Between a robot's tool flange and its pneumatic gripper goes one connecting piece. The flange follows ISO 9409-1-31.5-4-M5: a 20 H7 recess 5 mm deep, four M5 threads on a 31.5 mm circle, and a 5 mm pin on the same circle, midway between two threads, standing 6 mm proud. The gripper's rear face must lie 32 mm in front of the flange. It has a central slot 35.04 mm long, 8.04 mm wide and 10.5 mm deep, its corners rounded to 1 mm, with two screw holes for M3 across it, 26 mm apart and 5 mm from that face. The slot's length lies square to the line from the flange's centre to the pin. When the arm brakes hard, the load pushes sideways with 80 N at the fingers, 105 mm from the flange. Every gram counts against a 2 kg payload. The firm builds 1,200 robots a year.

The flange end is round and the gripper end is a flat tongue, so the piece is turned from 40 mm 6061-T6 and then milled. Aluminium keeps it light.

A spigot of 19.93 mm, 3 mm long, centres it in the flange. Its 0.07 mm of play lets it go on beside the tight pin, which sets the angle in a hole 7 mm deep.

The M5 screws seat on 7 mm of metal. Above them, four slots 9.5 mm wide run out through the side, so screws and key reach their places, and the slots take weight out too.

The tongue is 35 × 8 × 10 mm and fills the gripper's slot, with 0.02 mm of play on each side and 0.5 mm left at its end. Two M3 threads go right through it. At those holes 29 mm of width remain: 80 × 68 / (29 × 8² / 6) = 18 MPa in the weak direction.

CAD program (build123d, mm):

```python
"""Hand adapter."""

import math
from collections import namedtuple
from build123d import *

Holes = namedtuple("Holes", "up level spots d depth kind through counterbore bottoming", defaults=("drill", False, None, False))
Flat = namedtuple("Flat", "up level rise outline cutter", defaults=(14,))
Turned = namedtuple("Turned", "start outside inside edge", defaults=((), 0.3))  # steps are (diameter, up to z)


def ring(pcd, count, first=0, centre=(0, 0)):
    turns = [math.radians(first + 360 * k / count) for k in range(count)]
    return [(centre[0] + pcd / 2 * math.cos(a), centre[1] + pcd / 2 * math.sin(a)) for a in turns]


def toward(start, angle, distance):
    return ring(2 * distance, 1, angle, start)[0]


def oblong(u0, v0, u1, v1, r):
    return [(u0 + r, v0 + r, r), (u1 - r, v0 + r, r), (u1 - r, v1 - r, r), (u0 + r, v1 - r, r)]


def grid(us, vs):
    return [(u, v) for u in us for v in vs]


def moved(outline, to, angle=0):
    return [(*toward(toward(to, angle, u), angle + 90, v), *rest) for u, v, *rest in outline]


def clear(up, level, spots, thread, depth, counterbore=None):
    return Holes(up, level, spots, CLEARANCE[thread], depth, "drill", True, counterbore and (COUNTERBORE[thread], counterbore))


PITCH = {2: 0.4, 2.5: 0.45, 3: 0.5, 4: 0.7, 5: 0.8, 6: 1, 8: 1.25}
CLEARANCE = {2: 2.4, 2.5: 2.9, 3: 3.4, 4: 4.5, 5: 5.5, 6: 6.6, 8: 9}
COUNTERBORE = {2.5: 5, 3: 6.5, 4: 8, 5: 10, 6: 11}
LEAD_IN = 0.5
DOWEL_LENGTH = 12
SPIGOT_PLAY = 0.07
TOOL_PCD, TOOL_SPIGOT, TOOL_RECESS, TOOL_PIN = 31.5, 40, 20, 5  # ISO 9409-1-31.5-4-M5
HAND_ADAPTER_LENGTH, HAND_SCREW_SEAT, TONGUE = 32, 7, (35, 8, 10)
HAND_ADAPTER = Turned(-3, [(TOOL_RECESS - SPIGOT_PLAY, 0), (TOOL_SPIGOT, HAND_ADAPTER_LENGTH + TONGUE[2])], (), 0.5)
GRIPPER_SCREWS = grid((-13, 13), [HAND_ADAPTER_LENGTH + TONGUE[2] / 2])
HAND_ADAPTER_CUTS = {
    "tongue": Flat("+Z", HAND_ADAPTER_LENGTH, TONGUE[2], [(0, 0, 34)]),
    **{f"screw slot {k + 1}": Flat("+Z", HAND_SCREW_SEAT, HAND_ADAPTER_LENGTH - HAND_SCREW_SEAT, moved([(TOOL_PCD / 2, 0, 4.75), (26, 0, 4.75)], (0, 0), 45 + 90 * k), 8) for k in range(4)},
    "screws": clear("+Z", HAND_SCREW_SEAT, ring(TOOL_PCD, 4, 45), 5, HAND_SCREW_SEAT),
    "pin hole": Holes("-Z", 0, ring(TOOL_PCD, 1, 90), TOOL_PIN, DOWEL_LENGTH / 2 + 1, "ream"),
    "gripper threads": Holes("+Y", TONGUE[1] / 2, GRIPPER_SCREWS, 3, TONGUE[1], "tap", True),
}
WAY = {"X": Vector(1, 0, 0), "Y": Vector(0, 1, 0), "Z": Vector(0, 0, 1)}
ACROSS = {"X": "YZ", "Y": "XZ", "Z": "XY"}


def sense(up):
    return -1 if up[0] == "-" else 1


def level_plane(axis, level):
    """A sketch plane across the axis, whose own x and y are the other two coordinates."""
    u, v = (WAY[a] for a in ACROSS[axis])
    return Plane(WAY[axis] * level, u, u.cross(v))


def seat(up, level, spot=(0, 0), turn=0):
    """A place on a face: z along the way the face looks, x turned from the face's first coordinate toward its second."""
    u, v = (WAY[a] for a in ACROSS[up[1]])
    a = math.radians(turn)
    return Plane(WAY[up[1]] * level + u * spot[0] + v * spot[1], u * math.cos(a) + v * math.sin(a), WAY[up[1]] * sense(up)).location


def arcs(outline, grow=0, least=0.5):
    """The corners of an outline grown all round: centre, signed radius, and the angles of the outward normal where each begins and ends."""
    normals = [math.degrees(math.atan2(b[1] - a[1], b[0] - a[0]) - math.acos((a[2] - b[2]) / math.dist(a[:2], b[:2]))) for a, b in zip(outline, outline[1:] + outline[:1])]
    corners = []
    for k, (u, v, r) in enumerate(outline):
        sweep = (normals[k] - normals[k - 1]) % 360 if r > 0 else -((normals[k - 1] - normals[k]) % 360)
        radius = max(r + grow, min(r, least)) if r > 0 else min(r + grow, max(r, -least))
        centre = (u, v) if radius == r + grow else toward((u, v), normals[k - 1] + sweep / 2, (r + grow - radius) / math.cos(math.radians(sweep / 2)))
        corners.append((centre, radius, normals[k - 1], normals[k - 1] + sweep))
    return corners


def contour(axis, level, outline, grow=0):
    at = level_plane(axis, level).from_local_coords
    if len(outline) == 1:
        return Wire.make_circle(outline[0][2] + grow, Plane(seat("+" + axis, level, outline[0])))
    corners = [[at(toward(centre, a, r)) for a in (a0, (a0 + a1) / 2, a1)] for centre, r, a0, a1 in arcs(outline, grow)]
    return Wire([edge for p, q in zip(corners, corners[1:] + corners[:1]) for edge in (Edge.make_three_point_arc(*p), Edge.make_line(p[2], q[0]))])


def prism(axis, outline, start, end, grow=0):
    return Solid.extrude(Face(contour(axis, start, outline, grow)), WAY[axis] * (end - start))


def spun(section, place=Location()):
    """A section of (radius, z) points revolved about the place's z."""
    return Solid.revolve(Face(Wire.make_polygon([(r, 0, z) for r, z in section])), 360, Axis.Z).moved(place)


def half_section(piece):
    """(radius, z) round a turned piece, with a lead-in chamfer on every outside corner."""
    def steps(sizes):
        return [(d / 2, z) for (d, to), start in zip(sizes, [piece.start] + [to for _, to in sizes]) for z in (start, to)]

    corners = steps(piece.outside) + steps(piece.inside or [(0, piece.outside[-1][1])])[::-1]
    section = []
    for a, b, c in zip(corners[-1:] + corners, corners, corners[1:] + corners[:1]):
        if b[0] and (b[0] - a[0]) * (c[1] - b[1]) > (b[1] - a[1]) * (c[0] - b[0]):
            edge = min(piece.edge, 0.4 * math.dist(a, b), 0.4 * math.dist(b, c))
            section += [tuple(p + (q - p) * edge / math.dist(b, far) for p, q in zip(b, far)) for far in (a, c)]
        else:
            section.append(b)
    return section


def hole_section(holes):
    """(radius, z) of what drill, tap and counterbore take away, from the face down."""
    r, depth = holes.d / 2, holes.depth + holes.through
    mouth = [(holes.counterbore[0] / 2, 0), (holes.counterbore[0] / 2, -holes.counterbore[1]), (r, -holes.counterbore[1])] if holes.counterbore else [(r, 0)]
    if holes.through or holes.kind == "drill":
        return [(0, 0), *mouth, (r, -depth), (0, -depth)]
    pilot, deeper = pilot_drill(holes)
    return [(0, 0), *mouth, (r, -depth), (pilot / 2, -depth), (pilot / 2, -depth - deeper), (0, -depth - deeper)]


def pilot_drill(holes):
    """The drill before a tap or reamer, and how much deeper it goes; a bottoming tap follows a flat-ended drill."""
    return (holes.d - PITCH[holes.d], (1.75 if holes.bottoming else 3) * PITCH[holes.d]) if holes.kind == "tap" else (holes.d - (0.2 if holes.d < 13 else 0.25), 1)


def removed(cut):
    """The solids that one machined feature takes away."""
    way = sense(cut.up)
    if isinstance(cut, Holes):
        return [spun(hole_section(cut), seat(cut.up, cut.level, spot)) for spot in cut.spots]
    if isinstance(cut, Flat):
        return [prism(cut.up[1], cut.outline, cut.level, cut.level + way * cut.rise)]
    r, depth = cut.d / 2, way * (cut.level - cut.floor)
    mouth = [(r + LEAD_IN, 0), (r, -LEAD_IN)] if cut.fit else [(r, 0)]
    return [spun([(0, 0), *mouth, (r, -depth), (0, -depth)], seat(cut.up, cut.level, cut.centre))]


def machine(cuts, **islands):
    """Cuts the features from the part being built; an island is an outline that the feature of that name leaves standing."""
    for name, cut in cuts.items():
        solids, island = removed(cut), islands.get(name.replace(" ", "_"))
        if island:
            solids = [solids[0].cut(removed(cut._replace(outline=island))[0])]
        add(solids, mode=Mode.SUBTRACT)


def turned(piece, cuts=None):
    with BuildPart() as part:
        with BuildSketch(Plane.XZ):
            Polygon(*half_section(piece), align=None)
        revolve(axis=Axis.Z)
        machine(cuts or {})
    return part.part


TONGUE_PLAN = oblong(-TONGUE[0] / 2, -TONGUE[1] / 2, TONGUE[0] / 2, TONGUE[1] / 2, 1)

with BuildPart() as adapter:
    add(turned(HAND_ADAPTER))
    machine(HAND_ADAPTER_CUTS, tongue=TONGUE_PLAN)

result = adapter.part
```
